Hydraulic cylinders 60 mm in outside diameter need a connection for G1/4 banjo bolts, whose shanks reach 12 mm deep. The part is welded over a 10 mm hole in the cylinder's side, where the wall is as thin as 4 mm, and its sealing face must lie 49.5 mm from the cylinder's axis, in line with the other fittings. It carries up to 17 l/min, works at up to 160 bar, sees up to 250 bar when trapped oil warms up, must not reach into the bore, and 1,200 are needed a year.

The part is turned in two chuckings from 22 mm S355 bar, which welds to the cylinder. The bar's outside stays as it is and leaves 4.4 mm of wall around the G1/4 thread.

The sealing face sets the height: 49.5 less the cylinder's 30 mm radius is 19.5 mm. The thread is 14 mm deep, 2 mm more than the bolt needs, and its core hole 17 mm, so the tap has room to run out.

A 9.8 mm spigot, 3 mm long, centres the boss in the 10 mm hole while it is welded. In a 4 mm wall it stops 1 mm short of the bore. The foot narrows to 16 mm over the last 3 mm, which gives the weld a groove.

The oil passes through a 6 mm hole. At 17 l/min it moves at about 10 m/s, fast but over a very short length.

The model, in CadQuery:

```python
"""Port boss. z = 0 lies on the cylinder's outside, 30 mm from its axis, and z points outward to the sealing face."""

from math import radians, tan
import cadquery as cq

CYL_Y = 63
BARREL_D = 60
WELD_PREP = 3
PORT_HOLE = 10
BOSS_D = 22
BOSS_FOOT = 16
BOSS_SPIGOT = 3
BOSS_BORE = 6
G14 = 13.16
G14_CORE = 11.8
G14_TAP = 14
G14_DRILL = 17
VALVE_T = 35
PLATE_T = 8
PLATE_Y = CYL_Y + BARREL_D / 2 + 3
EYE_W = 18
LINE_Y = PLATE_Y + PLATE_T + VALVE_T / 2
BOSS_TOP = LINE_Y - EYE_W / 2 - CYL_Y
BOSS_H = BOSS_TOP - BARREL_D / 2


def turned(outline):
    """A half section of (diameter, z) corners, revolved about z."""
    return (
        cq.Workplane("XZ")
        .polyline([(d / 2, z) for d, z in outline])
        .close()
        .revolve(360, (0, 0, 0), (0, 1, 0))
    )


def drilling(top, d, depth, point=140):
    """What a drill takes out: the full diameter to depth, and its point."""
    tip = d / 2 / tan(radians(point / 2))
    return turned([(0, top), (d, top), (d, top - depth), (0, top - depth - tip)])


BOSS_SIDE = [(PORT_HOLE - 0.2, -BOSS_SPIGOT), (PORT_HOLE - 0.2, 0), (BOSS_FOOT, 0), (BOSS_D, WELD_PREP), (BOSS_D, BOSS_H)]

boss = (
    turned([(BOSS_BORE, -BOSS_SPIGOT), *BOSS_SIDE, (BOSS_BORE, BOSS_H)])
    .cut(drilling(BOSS_H, G14_CORE, G14_DRILL))
    .cut(cq.Workplane("XY", origin=(0, 0, BOSS_H)).circle(G14 / 2).extrude(-G14_TAP))
)

result = boss
```
